- A welded-on port flange for a bakeable vacuum chamber, to take any DN63 CF component to ISO 3669.
- Datum: the sealing face.
- Counter-flange: 114 across, 17.5 thick, eight 8.4 holes on a 92.2 circle, knife edge 77.2 across.
- Between them: a soft copper gasket, 82.35 outside, 63.7 inside, 2 thick, renewed at each opening.
- Fasteners: M8 x 50 bolts with 1.6 washers through both flanges, and 6.8 nuts.
- Port tube: 70 outside, 66 bore, welded on the vacuum side.
- The closed joint must be testable with helium from outside.
- 1 bar outside, 150 °C bakes, 80 a year.

Everything on the front follows from the counter-flange and the gasket. The disc is 114 x 17.5 with eight 8.4 holes on 92.2. An 82.5 recess centres the copper, and the 77.2 knife edge has its tip 0.65 below the face. With the faces closed the tips are 1.3 apart, so 2 mm copper is bitten 0.35 a side. The knife's 20° flank pushes the copper out against the recess wall.

Two radial grooves, 2.4 wide and 0.8 deep, run between bolt holes from recess to rim and let helium reach the gasket.

The back is mine to choose. A 70.3 socket, 11.5 deep, holds the tube square and stops it 6 mm behind the face. The weld there is reached through the 66 bore.

I turn it from 304L, with recess and knife in one chucking so that they stay concentric.

The part in CadQuery (millimetres):

```python
"""CF63 flange."""

from math import radians, tan
import cadquery as cq


class CF63:
    od, thick = 114, 17.5
    holes, hole, circle = 8, 8.4, 92.2
    recess, knife = 82.5, 77.2
    tube, wall = 70, 2


KNIFE_TIP, KNIFE_FLOOR, KNIFE_FLANK, KNIFE_BACK = 0.65, 1.2, 20, 0.2
KNIFE_ROOT, ROOT_FALL = 1.2, 0.06  # the valley's floor, beyond the gasket's bite, has the shape of the tool's end
LEAK_W, LEAK_DEPTH = 2.4, 0.8  # helium test grooves
WELD_LIP, WELD_PLAY = 6, 0.3  # face to tube end, and the tube's play in its socket
EDGE = 0.5


def turned(points):
    """A solid of revolution about z, from a closed outline of (radius, z)."""
    return cq.Workplane("XZ").polyline(points).close().revolve(360, (0, 0), (0, 1))


def tube_bore(cf):
    return cf.tube - 2 * cf.wall


def knife_edge(cf):
    """From the recess floor over the knife's tip to the mouth of the recess."""
    tip, wall = cf.knife / 2, cf.recess / 2
    root = KNIFE_TIP + (wall - KNIFE_ROOT - tip) * tan(radians(KNIFE_FLANK))
    return [(tip - KNIFE_BACK, -KNIFE_FLOOR), (tip, -KNIFE_TIP), (wall - KNIFE_ROOT, -root), (wall, -root - ROOT_FALL), (wall, 0)]


cf = CF63
bored = True

r = cf.od / 2
rim = [(r - EDGE, 0), (r, -EDGE), (r, EDGE - cf.thick), (r - EDGE, -cf.thick)]
disc = turned([(0, -KNIFE_FLOOR), *knife_edge(cf), *rim, (0, -cf.thick)])

part = (
    disc.faces("<Z")
    .workplane(origin=(0, 0, 0))
    .polarArray(cf.circle / 2, 180 / cf.holes, 360, cf.holes)
    .hole(cf.hole)
)

grooves = (
    cq.Workplane("XY")
    .rect(cf.od + 2, LEAK_W)
    .extrude(-LEAK_DEPTH)
    .cut(cq.Workplane("XY").circle(cf.recess / 2 - EDGE).extrude(-LEAK_DEPTH))
)
part = part.cut(grooves)

if bored:
    part = (
        part.faces("<Z")
        .workplane(origin=(0, 0, 0))
        .cboreHole(tube_bore(cf), cf.tube + WELD_PLAY, cf.thick - WELD_LIP)
    )

result = part
```
